Lower half of a bench centrifuge's housing, 3,000 a year. Datum: x right, y rearward, z up from the bench, in mm.
- Stands on a steel plate, an oval 170 x 194 centred at y -1.5, top at z 14. 2.9 tapping screws come from below at (21, -89), (-72, -25), (-70, 40), (70, 40).
- Meets and locates the upper shell (2.5 wall) on an oval with half axes 121.5 and 125, centred at (0, -5, 83.7), rising 19° rearward.
- Steel parts stand directly on the plate within x ±61, y -68 to 38; x 55 to 73, y -49 to -30; x ±28, y 74 to 94. Bolt ends at (±53.5, 54).
- Carries a circuit board: underside z 23, screws at (±47, 46) and (±47, 76).
- Rear, z 42: rocker switch, 21 x 15 bezel, at x 11; M12 socket at x -11.
- Cooling air enters through slots in the plate, under the motor, and leaves high at the rear.
- A 3 mm rod must reach a lock tab from the right at y -55, z 45.5.
- Flame-retardant, wiped with ethanol.

The shell carries only a board, a switch and a socket, because the heavy parts stand on the plate through two windows in its floor. That allows a moulding in PC-ABS V0 with walls of about 3 mm. The sides lean outward from floor to rim, so the core draws upward freely.

Eight ribs inside the rim rise into the upper shell with 0.2 mm of play and locate it without screws. A groove 0.6 mm high along the rim hides a small step between the halves.

Cored bosses take the tapping screws. At the rear, a recess gives the switch and socket a flat wall, and nine 3 x 20 mm slots above it let the air out. The 4 mm rod hole at the right continues between two ribs, which lead the rod toward the tab. These openings and the side dimples need slides in the tool. The deepest dimples leave only about 1.2 mm of wall.

The part in CadQuery (millimetres):

```python
"""Lower shell."""

from functools import cache
from math import acos, cos, degrees, hypot, radians, sin, tan
import cadquery as cq

WALL, LOWER_WALL = 2.5, 3
SEAM_AT, SEAM_TILT, SEAM_R, OVAL = (0, -5, 83.7), 19, 121.5, 1.03  # the seam is an oval that rises to the rear
FLANK_R, CROWN_R, FLANK_LEAN = 98, 170, 21.5  # the dome's profile: two arcs
BELLY, SOLE = (-3.5, 110.5, 115), (-4, 92.5, 107)  # lower shell: middle y, half width, half length
BASE_Z = 8
BASE_T = 6
FLOOR_Z = BASE_Z + BASE_T
RIB_ANGLES = (28, 60, 95, 125)  # ribs that locate the upper shell
SIDE_DIMPLES = [(76, -79.5, 27.5, 13), (83.5, -69, 27.5, 9.5), (87.5, -58, 24.5, 7), (92, -47, 24.5, 7), (98.5, -41, 32, 8),
                (98.5, -30.5, 27.5, 8), (99, -17.5, 25.5, 11), (102, -6, 30, 8), (98, 8.5, 24, 9)]  # x, y, z, diameter
SEAM_GROOVE = (1, 0.6)  # depth, height
RELEASE_AT, RELEASE_D = (-55, 45.5), 4
SHELL_SCREWS = [(21, -89), (-72, -25), (-70, 40), (70, 40)]
FEET = [(x, y) for x in (-53.5, 53.5) for y in (-59, 54)]
REAR_AT, REAR_LEAN, PORT_X = (0, 102.5, 42), 0.7, 11  # switch, and inlet for an outside adapter of 24 V 5 A
VENTS, VENT_PITCH, VENT_SIZE, VENT_Z = 9, 7, (3, 20), 98
DRIVE_AT = (0, 61, 23)
DRIVE_HOLES = [(x, y) for x in (-47, 47) for y in (-15, 15)]
RIB_T = 1.8
SEAM = cq.Plane(cq.Location(SEAM_AT, (1, 0, 0), SEAM_TILT))
REAR = cq.Plane(cq.Location(REAR_AT, (1, 0, 0), -90 - REAR_LEAN))
DRAFT = tan(radians(1))


def taper(d, z0, z1):
    """A boss or core pin of diameter d at z0, which widens toward z1 by its draft."""
    wide = d / 2 + 0.6 * DRAFT * abs(z1 - z0)
    return cq.Solid.makeCone(d / 2, wide, abs(z1 - z0), cq.Vector(0, 0, z0), cq.Vector(0, 0, z1 - z0))


def rib(a, b, z0, z1, t=RIB_T):
    """A wall between two places in plan, t thick at z0, which widens toward z1 by its draft."""
    way, height = cq.Vector(*b, 0) - cq.Vector(*a, 0), abs(z1 - z0)
    spread = 2 * height * tan(radians(0.6))
    return (
        cq.Workplane(cq.Plane((*a, z0), way, (0, 0, z1 - z0)))
        .center(way.Length / 2, 0)
        .rect(way.Length, t)
        .workplane(offset=height)
        .rect(way.Length + spread, t + spread)
        .loft(ruled=True)
    )


def dimples(body, places, depth):
    """Balls that sink dimples of the given diameters into the body, on both sides."""
    balls = []
    solid = body.val()
    for x, y, z, d in places:
        near, vertex = cq.Vector(x, y, z), cq.Vertex.makeVertex(x, y, z)
        face = min(solid.Faces(), key=lambda f: f.distance(vertex))
        normal, gap = face.normalAt(near).normalized(), face.distance(vertex)
        spot = near + normal * (gap if solid.isInside(near) else -gap)
        deep = min(depth * d / 10, depth)
        radius = (d * d / 4 + deep * deep) / (2 * deep)
        plane = cq.Plane(spot + normal * (radius - deep), normal, normal.cross(cq.Vector(0, 0, 1)))
        ball = cq.Workplane(plane).sphere(radius)
        balls += [ball, ball.mirror("YZ")]
    return balls


@cache
def dome(depth=0):
    x, y = SEAM_R - FLANK_R * cos(radians(FLANK_LEAN)), -FLANK_R * sin(radians(FLANK_LEAN))
    knee = degrees(acos(x / (CROWN_R - FLANK_R)))
    crown_y = y - x * tan(radians(knee))

    def flank(angle):
        return x + (FLANK_R - depth) * cos(radians(angle)), y + (FLANK_R - depth) * sin(radians(angle))

    def crown(angle):
        return (CROWN_R - depth) * cos(radians(angle)), crown_y + (CROWN_R - depth) * sin(radians(angle))

    start = 12 - depth
    body = (
        cq.Workplane("YZ")
        .moveTo(*flank(start))
        .threePointArc(flank((start + knee) / 2), flank(knee))
        .threePointArc(crown((knee + 90) / 2), (0, crown_y + CROWN_R - depth))
        .lineTo(0, flank(start)[1])
        .close()
        .revolve(360, (0, 0, 0), (0, 1, 0))
    )
    stretched = body.val().transformGeometry(cq.Matrix([[1, 0, 0, 0], [0, OVAL, 0, 0], [0, 0, 1, 0]]))
    return cq.Workplane(obj=stretched.moved(SEAM.location))


@cache
def lower_body(depth=0):
    def oval(y, z, tilt, a, b):
        c, s = cos(radians(tilt)), sin(radians(tilt))
        return cq.Wire.makeEllipse(b - 1.15 * depth, a - 1.1 * depth,
                                   cq.Vector(0, y, z), cq.Vector(0, -s, c), cq.Vector(0, c, s))
    sole = oval(SOLE[0], FLOOR_Z + 0.85 * depth, 0, SOLE[1] + 0.5 * depth, SOLE[2] + 0.2 * depth)
    belly = oval(BELLY[0], (FLOOR_Z + SEAM_AT[2]) / 2, SEAM_TILT / 2, *BELLY[1:])
    seam = oval(SEAM_AT[1], SEAM_AT[2] + depth / 6, SEAM_TILT, SEAM_R, SEAM_R * OVAL)
    return cq.Workplane(obj=cq.Solid.makeLoft([sole, belly, seam]))


def rear_recess(depth=0):
    slope = 3 / (54 + depth)

    def outline(out):
        """The recess's corners, with every side moved out."""
        side = out * hypot(1, slope)
        top, bottom = 23 + depth + side - slope * out, 26 + depth + side + slope * out
        y0, y1 = -14 - depth - out, 40 + out
        return [(-top, y0), (top, y0), (bottom, y1), (-bottom, y1)]

    return (
        cq.Workplane(REAR)
        .workplane(offset=-depth)
        .polyline(outline(0)).close()
        .workplane(offset=15)
        .polyline(outline(15 * tan(radians(3)))).close()
        .loft(ruled=True)
    )


def rear_openings():
    ports = cq.Workplane(REAR).workplane(offset=-4)
    switch = ports.center(PORT_X, 0).rect(13, 19.4).extrude(5)  # for a 21 x 15 rocker switch
    # for an M12 barrel socket with flats
    flats = cq.Workplane(REAR).workplane(offset=-4).center(-PORT_X, 0).rect(13, 11.2).extrude(5)
    inlet = cq.Workplane(REAR).workplane(offset=-4).center(-PORT_X, 0).circle(6.1).extrude(5).intersect(flats)
    openings = [switch, inlet]
    spread = 2 * 14 * tan(radians(1))
    for k in range(VENTS):
        openings.append(
            cq.Workplane(REAR)
            .workplane(offset=-2)
            .center((k - (VENTS - 1) / 2) * VENT_PITCH, REAR_AT[2] - VENT_Z)
            .slot2D(VENT_SIZE[1], VENT_SIZE[0], 90)
            .workplane(offset=14)
            .slot2D(VENT_SIZE[1] + spread, VENT_SIZE[0] + spread, 90)
            .loft(ruled=True)
        )
    return openings


def release_hole():
    return taper(RELEASE_D, 92, 108).moved(cq.Plane.named("YZ", (0, *RELEASE_AT)).location)


def floor_windows():
    """The steel parts stand on the base plate, through the shell's floor; the feet's bolts end free."""
    windows = cq.Workplane("XY", origin=(0, 0, FLOOR_Z - 1)).pushPoints(FEET).circle(3).extrude(5)
    for x, y, width, length, radius in ((0, -15, 124, 108, 3), (64, -39.5, 20, 21, 1), (0, 84, 58, 22, 1)):
        window = cq.Workplane("XY", origin=(x, y, FLOOR_Z - 1)).rect(width, length).extrude(5)
        windows = windows.union(window.edges("|Z").fillet(radius))
    return windows


FLOOR_BOSSES = [(x, y, FLOOR_Z + 10) for x, y in SHELL_SCREWS] + [(x, y + DRIVE_AT[1], DRIVE_AT[2]) for x, y in DRIVE_HOLES]


def floor_pilots():
    return [taper(2.2, FLOOR_Z - 1, top + 1).moved(cq.Location((x, y, 0))) for x, y, top in FLOOR_BOSSES]


def make_lower_shell():
    shell = lower_body().cut(rear_recess())
    shell = shell.cut(lower_body(LOWER_WALL).cut(rear_recess(WALL)))
    groove = (
        cq.Workplane(SEAM)
        .workplane(offset=-SEAM_GROOVE[1])
        .rect(300, 300)
        .ellipse(SEAM_R - SEAM_GROOVE[0], SEAM_R * OVAL - SEAM_GROOVE[0])
        .extrude(2)
    )
    shell = shell.cut(groove)
    above_seam = cq.Workplane(SEAM).box(500, 500, 250, centered=(True, True, False))
    for angle in RIB_ANGLES:
        rim = SEAM.toWorldCoords((SEAM_R * sin(radians(angle)), -SEAM_R * OVAL * cos(radians(angle)), 0))
        sections = [
            cq.Wire.makePolygon([cq.Vector(*p) for p in ((-t, 0, z), (t, 0, z), (t, y, z), (-t, y, z))], close=True)
            for t, y, z in ((1, 8.5, -40), (0.6, 7.5, 3))
        ]
        fin = cq.Workplane(obj=cq.Solid.makeLoft(sections).moved(cq.Location(rim, cq.Vector(0, 0, 1), angle)))
        fin = fin.intersect(lower_body(LOWER_WALL / 2)).union(fin.intersect(dome(WALL + 0.2)).intersect(above_seam))
        shell = shell.union(fin).union(fin.mirror("YZ"))
    for side in (-1, 1):  # two ribs lead a rod from the release hole to the pawl
        y = RELEASE_AT[0] + side * (RELEASE_D + RIB_T + 0.4) / 2
        guide = rib((87, y), (105, y), RELEASE_AT[1] + 3.5, FLOOR_Z + 5)
        shell = shell.union(guide.intersect(lower_body(LOWER_WALL / 2)))
    for x, y, top in FLOOR_BOSSES:
        shell = shell.union(taper(6.2, top, FLOOR_Z + 1).moved(cq.Location((x, y, 0))))
    for opening in (*floor_pilots(), floor_windows(), *rear_openings(), release_hole()):
        shell = shell.cut(opening)
    for ball in dimples(lower_body(), SIDE_DIMPLES, 1.8):
        shell = shell.cut(ball)
    return shell


result = make_lower_shell()
```
